Each pool cleaner rolls on two of these, 60,000 a year, and both sides must use the same part. Measured outward from the tyre's inner face: a stub axle carries two ball bearings, 8 x 19 x 6 mm, at 1.5 and 13.5. A pinion of module 1.25 with 10 teeth, profile shift 0.3, reaches in to 10.5 mm. At 75 mm from the axle it must drive the wheel its own way round; on one side it moves to 68.8 mm and must then drive it the other way. Peak torque is 3 N m. The rubbery tyre has a 90 mm inside radius, with 63 slots 2.7 wide and 1.3 deep up to 24.6 mm, and a lip down to 83.2 mm radius from 27.1 to 33. Seven of the slots are closed up to 1.4 mm, to snap behind whatever fills them and keep the tyre on. A cap rests at 20 mm, with three hooks at 18 to 22 mm radius that catch at 10.3. Chlorine, sand, sun.

Driving both ways from one pinion takes two gears. At 75 mm an inward-toothed ring has 2 × 75/1.25 + 10 = 130 teeth; at 68.75 an outward-toothed one has 100. Their tips are 17 mm apart and the pinion is 15.75 across, so it leaves one before it meets the other. Peak force is 3 / 0.081 = 37 N on the ring and 3 / 0.0625 = 48 N on the smaller gear.

Moulding both rings with the wheel in acetal saves joints, and both lie in one mould half. A ring this large will not mould perfectly round, so the teeth get deep roots and 0.25 mm of backlash. The bearing seats are bored afterwards to 18.94 mm for a press fit.

Sixty-three lugs on the rim key into the tyre's slots. The dished face is 2.5 mm thick with six ribs behind it, and slots for the cap's hooks. Six raised petal outlines on the face leave gaps of 4.2 mm between them.

The part in CadQuery (millimetres):

```python
"""Wheel."""

import math
import cadquery as cq

WALL = 2.5
RIB = 2.0
DRAFT = 0.6
GAP = 0.3
BARB = 0.8
# teeth: module, count, shift, backlash, dedendum
RING = (1.25, 130, 0.3, 0.2, 1.4)
SUN = (1.25, 100, -0.3, 0.2, 1.4)
PRESSURE_ANGLE, ADDENDUM, TOOTH_DRAFT = 20, 1, 0.5
GEAR_W = 8
WHEEL_BEARING = (8, 19, 6)
SEAT_PRESS = 0.06  # interference at the bearing seats, which are bored or turned after moulding
TIRE_W = 33
TREADS = 63
HUMP_ANGLE = -58.5
FACE_R, DISH_FLOOR_Z, DISH_FLOOR_R = 83, 20, 57.3
MOUTH_Z = 1.5
RING_Z = 24.5
SUN_Z = 26.4
LUG_Z = 27
LUG_R = 91.3
LUG_W = 2.6
WHEEL_HUB_D = 24
WHEEL_BEARING_ZS = (1.5, 13.5)
WHEEL_RIB_H = 7
PETALS, PETAL_R, PETAL_GAP, PETAL_H, PETAL_WALL = 6, 53, 4.2, 4.5, 1.8
PETAL_DRAFT = 3
CAP_D = 31
SPOKES = 3
HOOK_R, HOOK_T = (18, 22), 1.6  # snap hooks of the hub cap
SIDES = (-1, 1)


def polar(r, angle):
    return r * math.cos(math.radians(angle)), r * math.sin(math.radians(angle))


def lean(length, angle=DRAFT):
    return length * math.tan(math.radians(angle))


def outline(*points):
    """A closed sketch of straight edges. A third number rounds that corner."""
    sketch = cq.Sketch().polygon([p[:2] for p in (*points, points[0])])
    for corner in (p for p in points if len(p) == 3):
        nearest = cq.NearestToPointSelector((*corner[:2], 0))
        sketch = sketch.vertices(nearest).fillet(corner[2]).reset()
    return sketch


def turned(*points):
    """Revolves a half section, given as (radius, height), about the Z axis."""
    return cq.Workplane("XZ").placeSketch(outline(*points)).revolve(360, (0, 0, 0), (0, 1, 0))


def around(body, count, start=0):
    solid = body.solids().val()
    copies = [solid.rotate((0, 0, 0), (0, 0, 1), start + 360 * k / count) for k in range(count)]
    return cq.Workplane(obj=cq.Compound.makeCompound(copies))


def placed(body, start, end):
    """Moves a body that rises from Z = 0 so that it runs from start towards end."""
    return (body if end > start else body.mirror("XY")).translate((0, 0, start))


def box(u0, u1, v0, v1, start, end, angle=DRAFT):
    """A block from start to end; its sides lean in by the draft angle."""
    block = (
        cq.Workplane("XY", origin=((u0 + u1) / 2, (v0 + v1) / 2, 0))
        .rect(u1 - u0, v1 - v0)
        .extrude(abs(end - start), taper=angle)
    )
    return placed(block, start, end)


def gear(teeth, length, thinner=0.0, internal=False):
    """Drafted involute teeth, one of them on +X. Internal: the room inside a ring gear, with a gap there."""
    m, count, shift, backlash, dedendum = teeth
    alpha, pitch_r = math.radians(PRESSURE_ANGLE), m * count / 2
    base_r = pitch_r * math.cos(alpha)
    out, inward, play = (dedendum, ADDENDUM, -backlash) if internal else (ADDENDUM, dedendum, backlash)
    tip, root = pitch_r + m * (shift + out) - thinner, pitch_r + m * (shift - inward) - thinner
    thickness = m * (math.pi / 2 + 2 * shift * math.tan(alpha) - play) - 2 * thinner
    slimmer = lean(length, TOOTH_DRAFT)

    def half(r):
        at = math.acos(min(base_r / r, 1))
        return math.degrees(thickness / 2 / pitch_r + math.tan(alpha) - alpha - math.tan(at) + at)

    # core with a flat between each pair of teeth
    flat_r = root * math.cos(math.radians(180 / count - half(root)))
    low, high = [
        [(*polar(r / math.cos(math.pi / count), 360 * k / count), z) for k in range(count)]
        for r, z in ((flat_r, 0), (flat_r - slimmer, length))
    ]
    loops = [low, high] + [[low[k - 1], low[k], high[k], high[k - 1]] for k in range(count)]
    faces = [cq.Face.makeFromWires(cq.Wire.makePolygon(loop, close=True)) for loop in loops]
    core = cq.Solid.makeSolid(cq.Shell.makeShell(faces))

    # one tooth: a block between two conical flanks, with its foot sunk into the core
    tooth = box(root - 0.7, tip * math.cos(math.radians(half(tip))), -3, 3, 0, length, TOOTH_DRAFT)
    for way in SIDES:
        flank = cq.Edge.makeThreePointArc(
            *[cq.Vector(*polar(r, way * half(r)), 0) for r in (root, (root + tip) / 2, tip)]
        )
        r = flank.radius()
        tooth = tooth.intersect(
            cq.Workplane(obj=cq.Solid.makeCone(r, r - slimmer, length, flank.arcCenter(), cq.Vector(0, 0, 1)))
        )
    return cq.Workplane(obj=core).union(around(tooth, count))


def toothed(teeth, start, end, internal=False):
    """Long teeth with draft, from their thick start to their slim end; their size holds a gear's width from the end."""
    length = abs(end - start)
    spare = lean(max(length - GEAR_W, 0), TOOTH_DRAFT)
    if internal:
        return placed(gear(teeth, length, spare - lean(length, TOOTH_DRAFT), True), end, start)
    return placed(gear(teeth, length, -spare), start, end)


def root_r(teeth):
    m, count, shift, _, dedendum = teeth
    return m * (count / 2 + shift - dedendum)


def petal(inset=0.0):
    half, edge = 180 / PETALS, PETAL_GAP / 2 + inset
    apex, r = edge / math.sin(math.radians(half)), PETAL_R - inset
    corner = half - math.degrees(math.asin(edge / r))
    wire = (
        cq.Workplane("XY")
        .moveTo(apex, 0)
        .lineTo(*polar(r, -corner))
        .threePointArc((r, 0), polar(r, corner))
        .close()
        .val()
    )
    return (
        cq.Sketch()
        .face(wire)
        .vertices(">X")
        .fillet(9 - inset)
        .reset()
        .vertices("<X")
        .fillet(CAP_D / 2 + 0.5 - PETAL_GAP - inset)
        .reset()
    )


def petal_block(inset, top_inset):
    top = petal(top_inset).moved(cq.Location(cq.Vector(0, 0, PETAL_H)))
    return (
        cq.Workplane("XY")
        .placeSketch(petal(inset), top)
        .loft(ruled=True)
        .translate((0, 0, DISH_FLOOR_Z))
    )


def hook_slots(start, end, wall=0.0):
    """The slots for the hooks of the hub cap, wide enough for a hook to bend aside."""
    edge = PETAL_GAP / 2 + 0.1
    slot = box(HOOK_R[0] - GAP - wall, HOOK_R[1] + GAP + wall,
               edge - HOOK_T - BARB - 0.5 - wall, edge + wall, start, end)
    return around(slot, SPOKES)


floor, hub_r, sun_r, mouth_r = DISH_FLOOR_Z, WHEEL_HUB_D / 2, root_r(SUN) - WALL, FACE_R + 3.2
seat_r, (inner_z, outer_z), width = (WHEEL_BEARING[1] - SEAT_PRESS) / 2, WHEEL_BEARING_ZS, WHEEL_BEARING[2]
rib_z = floor - WALL - WHEEL_RIB_H
groove_r = (root_r(SUN) + 3.6, root_r(RING))

# dished face, hub with its two bearing seats, ribs, petals
middle = turned(
    (seat_r + 0.4, inner_z), (hub_r, inner_z), (hub_r + 0.2, floor - WALL), (sun_r + 2, floor - WALL), (sun_r + 2, SUN_Z),
    (groove_r[0], SUN_Z), (groove_r[1] - 0.1, TIRE_W - 3), (groove_r[1], RING_Z), (FACE_R + 2, RING_Z), (FACE_R + 2, LUG_Z),
    (FACE_R, LUG_Z), (FACE_R - 0.1, TIRE_W, 1.5),
    (DISH_FLOOR_R + 1.6, TIRE_W - 4.6, 6.5), (DISH_FLOOR_R, floor, 1.5), (seat_r + 0.4, floor), (seat_r, floor - 0.4),
    (seat_r, outer_z), (seat_r - 1.3, outer_z),
    (seat_r - 1.2, inner_z + width), (seat_r, inner_z + width), (seat_r, inner_z + 0.4),
)
ribs = around(box(hub_r - 1, sun_r + 1, -RIB / 2, RIB / 2, floor - WALL, rib_z), PETALS)
petal_lean = lean(PETAL_H, PETAL_DRAFT)
petal_wall = petal_block(0, petal_lean).cut(petal_block(PETAL_WALL, PETAL_WALL - petal_lean))
middle = (
    middle.union(ribs)
    .union(hook_slots(floor - WALL, rib_z, RIB))
    .union(around(petal_wall, PETALS, 180 / PETALS))
    .cut(hook_slots(rib_z, floor))
)

sun = toothed(SUN, SUN_Z, MOUTH_Z).cut(
    turned((0, 0), (sun_r, 0), (sun_r - 0.2, floor - WALL + 0.5), (sun_r + 1.6, floor), (sun_r + 1.6, SUN_Z), (0, SUN_Z))
)

lug = box(FACE_R + 1.5, LUG_R, -LUG_W / 2, LUG_W / 2, MOUTH_Z, RING_Z, 0.5)
rim = (
    turned((0, MOUTH_Z), (mouth_r, MOUTH_Z), (FACE_R + 2, RING_Z), (0, RING_Z))
    .union(around(lug, TREADS, HUMP_ANGLE))
    .cut(toothed(RING, RING_Z, MOUTH_Z, internal=True))
)

result = middle.union(sun).union(rim)
```
